One piece is to serve as wheel and as eye of a toy robot, 600,000 a year. Datum is its front face.

- Tyre: a soft ring 9 mm wide and 62.7 mm inside, with an inner bead 2.8 mm wide and 1 mm high.
- As a wheel, it plugs into a gear whose face lies 11 mm behind the datum. The gear's square recess is 5.5 mm deep, its gripping ribs 18.8 mm apart. In its middle stands the gear's hub, 12 mm across, up to 1.3 mm below the gear's face. It passes 85 N mm and carries 7.5 N.
- As an eye, it turns on a snap pin: shoulder 12.25 mm behind the datum, shank 5.75 mm, and a 6.7 mm barb that starts 5.5 mm behind the datum. The pin's holder ends 17 mm behind the datum.
- A cap with a hollow square plug, 19.0 mm over its lands, 15.8 mm inside and 5.2 mm long, goes in the front.

Children fit all of these by hand.

The piece needs a rim, a front recess, a bearing and a rear plug, all on one axis. Moulded ABS is stiff enough and makes them in one shot.

The rim is 63.5 mm across, so the tyre sits stretched by 0.8 mm and grips. A groove 3 mm wide and 1.1 mm deep holds the bead. The rim is 2.6 mm thick, so about 1.5 mm remains under the groove. Two slides form it.

Behind a 1.8 mm skin the disc is hollow, which saves weight and avoids sink marks. The square recess has ribs 18.8 mm apart for the cap. In its middle stands a hub with a 6 mm bore, and the pin's barb snaps over a step 5.5 mm below the face.

A hollow square boss ends 16.5 mm behind the face. That reaches the floor of the gear's recess and still clears the pin's holder by 0.5 mm. Its lands measure 19.0 mm, 0.2 mm tight, and its square shape carries the 85 N mm.

The model, in build123d:

```python
"""Disc."""

from functools import cache
from math import radians, tan
from build123d import *

WALL = 1.5
DRAFT = 0.6  # long cores and square sides
FREE_DRAFT = 1.0  # faces that fit nothing
LEAD = 0.4  # lead-in of sockets, plugs and hubs
GRIP = 0.2  # interference at the ribs of a recess; the thin walls bow to take it
SQUARE = 19
CORNER = 1.5
SOCKET_CORNER = 0.6
RECESS, RECESS_DEPTH, RECESS_RIB = 20, 5.5, 3
GUIDE_RIB, GUIDE_RIB_AT = 2, 6.5
SPIGOT, SPIGOT_BORE, SPIGOT_LAND, SPIGOT_SEAT = 18.8, 15.8, 3, 2.9  # a drafted square whose lands fit a recess
BORE, BEARING = 6, 6.5
HUB_D, HUB_MOUTH, HUB_SUNK, HUB_BACK_D = 12, 9.4, 1.3, 9.4
DISC_D, DISC_WIDTH, DISC_RIM, DISC_GAP = 63.5, 10, 2.6, 1
GROOVE_WIDTH = 3
GROOVE_DEPTH = 1.1
DISC_SKIN = 1.8
DISC_BOSS = DISC_WIDTH + DISC_GAP + RECESS_DEPTH  # reaches the floor of the axle gear's recess


def square(size, corner, z=0):
    with BuildSketch(Plane.XY.offset(z)) as sketch:
        RectangleRounded(size, size, corner)
    return sketch.sketch


def outline(points, plane=Plane.XY):
    with BuildSketch(plane) as sketch:
        Polygon(*points, align=None)
        if sketch.face().normal_at().Z < 0:
            Polygon(*points[::-1], align=None, mode=Mode.REPLACE)
    return sketch.sketch


def upper(part):
    return part.edges().group_by(Axis.Z)[-1]


def slope(height, angle=FREE_DRAFT):
    return height * tan(radians(angle))


def drafted(sketch, height, angle=DRAFT):
    """A sketch drawn up along z, its sides leaning in."""
    with BuildPart() as part:
        extrude(sketch, height, dir=(0, 0, 1))
        draft(part.faces().sort_by(Axis.Z)[1:-1], Plane.XY.offset(sketch.bounding_box().min.Z), angle)
    return part.part


def tapered_square(size, corner, height):
    return drafted(square(size, corner), height)


@cache
def recess():
    """The room of the square recess below a face at z = 0. The middle rib of each side grips what is pushed in; two near the corners guide it."""
    rib, half = (SQUARE - GRIP) / 2, RECESS / 2
    with BuildPart() as guide:
        with BuildSketch(Plane.XY.offset(-RECESS_DEPTH)) as foot:
            with Locations((SQUARE / 2, 0)):
                Rectangle(WALL, GUIDE_RIB, align=(Align.MIN, Align.CENTER))
        add(drafted(foot.sketch, RECESS_DEPTH - 0.1))
        chamfer(upper(guide), 0.5)
    with BuildPart() as room:
        add(drafted(square(RECESS, 1), RECESS_DEPTH, FREE_DRAFT))
        section = [(rib, RECESS_DEPTH), (rib, 1), (half, LEAD), (half, RECESS_DEPTH)]
        for k in range(4):
            extrude(outline(section, Plane.XZ.rotated((0, 0, 90 * k))), RECESS_RIB / 2, both=True, mode=Mode.SUBTRACT)
        mirror(about=Plane.XY, mode=Mode.REPLACE)
        with PolarLocations(0, 4), GridLocations(0, 2 * GUIDE_RIB_AT, 1, 2):
            add(guide.part, mode=Mode.SUBTRACT)
    return room.part


@cache
def hub_box(step=RECESS_DEPTH):
    """The square box behind a recess with its hub; the barb lies on the step, that far below the face."""
    back, end = RECESS_DEPTH + WALL, step + BEARING
    with BuildPart() as box:
        add(drafted(square(RECESS + 2 * WALL, 1 + WALL, WALL / 2), back - WALL / 2, FREE_DRAFT))
        mirror(about=Plane.XY, mode=Mode.REPLACE)
        add(recess(), mode=Mode.SUBTRACT)
        lean, back_r = slope(RECESS_DEPTH), BORE / 2 + slope(BEARING - LEAD, DRAFT)
        revolve(outline([
            (0, -step), (HUB_MOUTH / 2 - lean, -step), (HUB_MOUTH / 2, -HUB_SUNK), (HUB_D / 2 - lean, -HUB_SUNK),
            (HUB_D / 2, -RECESS_DEPTH), (HUB_BACK_D / 2 + lean, -back), (HUB_BACK_D / 2, -end), (0, -end),
        ], Plane.XZ), Axis.Z)
        revolve(outline([(0, 0), (BORE / 2, 0), (BORE / 2, -step), (back_r, LEAD - end), (back_r + LEAD, -end), (0, -end)], Plane.XZ), Axis.Z, mode=Mode.SUBTRACT)
    return box.part


def lands(length, seat, lead, at=0, across=SQUARE):
    """A land on each of four sides, for the ribs of a recess: drafted, then parallel over the seat, then a lead-in."""
    out, root, free = across / 2, SQUARE / 2 - 0.6, length - seat - lead
    foot = [(out + slope(free, DRAFT), 0)] if free > 0 else []
    foot += [(out, max(free, 0))] if seat else []
    with BuildPart() as part:
        for k in range(4):
            section = outline([(root, 0), *foot, (out, length - lead), (root, length)], Plane.XZ.rotated((0, 0, 90 * k)).offset(at))
            extrude(section, SPIGOT_LAND / 2, both=True)
    return part.part


@cache
def spigot(length):
    """A square that hangs below z = 0 and fits a recess."""
    with BuildPart() as part:
        add(tapered_square(SPIGOT, CORNER, length))
        chamfer(upper(part), LEAD)
        add(lands(length - 0.2, SPIGOT_SEAT, 0.8))
        mirror(about=Plane.XY, mode=Mode.REPLACE)
    return part.part


def stacking_boss(end):
    """The hollow square on the back of the disc; it fits the gear's recess."""
    start = RECESS_DEPTH + WALL
    with BuildPart() as boss:
        with Locations((0, 0, -start)):
            add(spigot(end - start))
        with Locations((0, 0, -end)):
            add(tapered_square(SPIGOT_BORE, SOCKET_CORNER, end - start), mode=Mode.SUBTRACT)
    return boss.part


def groove(play=0):
    """Section of the rim groove, or with play of the tyre's bead, about z = 0."""
    r, mouth, floor = DISC_D / 2, GROOVE_WIDTH / 2 - play, GROOVE_WIDTH / 2 - 0.3 - play
    return [(r, -mouth), (r - GROOVE_DEPTH + play, -floor), (r - GROOVE_DEPTH + play, floor), (r, mouth)]


r, skin = DISC_D / 2, DISC_SKIN
with BuildPart() as disc:
    with BuildSketch(Plane.XZ) as section:
        Polygon(
            (0, 0), (0, -skin), (r - DISC_RIM - slope(DISC_WIDTH), -skin), (r - DISC_RIM, -DISC_WIDTH), (r, -DISC_WIDTH),
            *[(x, z - DISC_WIDTH / 2) for x, z in groove()], (r, 0), align=None,
        )
        for corner in ((r, 0), (r - DISC_RIM, -skin)):
            fillet(section.vertices().sort_by_distance(corner)[0], 0.6)
    revolve(axis=Axis.Z)
    add(recess(), mode=Mode.SUBTRACT)
    add(hub_box())
    add(stacking_boss(DISC_BOSS))

result = disc.part
```
